This arm holds a robot mower's charging contacts out over its bumper. Positions in mm from the ground under the rear axle's middle; x sideways, nose toward −y.
- Root: two spacers, 16 across, end at y −811. Their M8 screws stand at x ±24, z 308.
- Behind them a plastic wall stands at y −806 and must not be touched.
- Contact block: its flat top lies at z 333, with M5 threads at x ±24, y −1008. The contacts hang from it at x ±63, y −1039.
- The cover above leaves room up to z 350.
- Docking can push one contact up with 200 N. The contacts should then rise no more than 10 mm.
- Rain and wet grass.
- 400 a year.

Stiffness and the root decide this part. The push acts 228 mm ahead of the spacers and gives 45.6 N m.

I fold one strip of 5 mm mild steel, 84 mm wide, into an L. The flat part lies on the contact block, and a leg of 34 mm turns down against the spacers. The weakest section runs across the two 9 mm screw holes: (84 − 18) × 5² / 6 = 275 mm³, so 166 MPa against a yield of 235.

The contact rises about 6 mm under the full push. Aluminium of the same thickness would give about three times that.

The top face lies at z 338, 12 mm under the cover's limit. The width leaves 18 mm from each screw's axis to the edge. The plate is laser-cut, folded once and powder-coated, and the front corners are rounded.

CAD program (OpenSCAD, mm):

```openscad
/* Nose arm. x and y are as in the brief; z = 0 is the underside of the flat part, which lies 333 above the ground. */

$fn = 96;
eps = 0.01;

CLEAR_5 = 5.5;
CLEAR_8 = 9;
BULKHEAD_Y = -789;
SPACER_L = 22;
NOSE_Z = 333;
NOSE_W = 84;
NOSE_END = -1026;
NOSE_T = 5;
NOSE_SCREWS = [24, 308];
BLOCK_SCREWS = [24, -1008];

NOSE_ROOT = BULKHEAD_Y - SPACER_L;

t = NOSE_T;
half = NOSE_W / 2;
root = NOSE_ROOT - 2 * t;
leg = 34;
length = NOSE_ROOT - NOSE_END;
height = leg + 2 * t;

// Points of the bend about its axis, from the leg up to the flat part
function bend(r) = [for (k = [0 : $fn / 4]) let (a = k * 360 / $fn) [root + r * cos(a), -t + r * sin(a)]];

function reversed(points) = [for (k = [len(points) - 1 : -1 : 0]) points[k]];

// The bent sheet seen from the side, as (y, z)
module sheet_profile() {
    polygon(concat(
        bend(2 * t),
        [[NOSE_END - eps, t], [NOSE_END - eps, 0]],
        reversed(bend(t)),
        [[root + t, -t - leg - eps], [root + 2 * t, -t - leg - eps]]
    ));
}

// A strip of the arm's width from y = 0 up, with its two lower corners rounded
module strip(l, r) {
    hull() {
        for (s = [-1, 1])
            translate([s * (half - r), r])
                circle(r);
        translate([-half, r])
            square([NOSE_W, l - r]);
    }
}

difference() {
    intersection() {
        translate([-half - eps, 0, 0])
            rotate([90, 0, 90])
                linear_extrude(NOSE_W + 2 * eps)
                    sheet_profile();

        // Outline of the flat part
        translate([0, NOSE_END, -t - leg - eps])
            linear_extrude(height + 2 * eps)
                strip(length + eps, 6);

        // Outline of the leg
        translate([0, NOSE_ROOT + eps, -t - leg])
            rotate([90, 0, 0])
                linear_extrude(length + 2 * eps)
                    strip(height + eps, 4);
    }

    for (s = [-1, 1]) {
        translate([s * BLOCK_SCREWS[0], BLOCK_SCREWS[1], -eps])
            cylinder(d = CLEAR_5, h = t + 2 * eps);
        translate([s * NOSE_SCREWS[0], NOSE_ROOT + eps, NOSE_SCREWS[1] - NOSE_Z])
            rotate([90, 0, 0])
                cylinder(d = CLEAR_8, h = t + 2 * eps);
    }
}
```
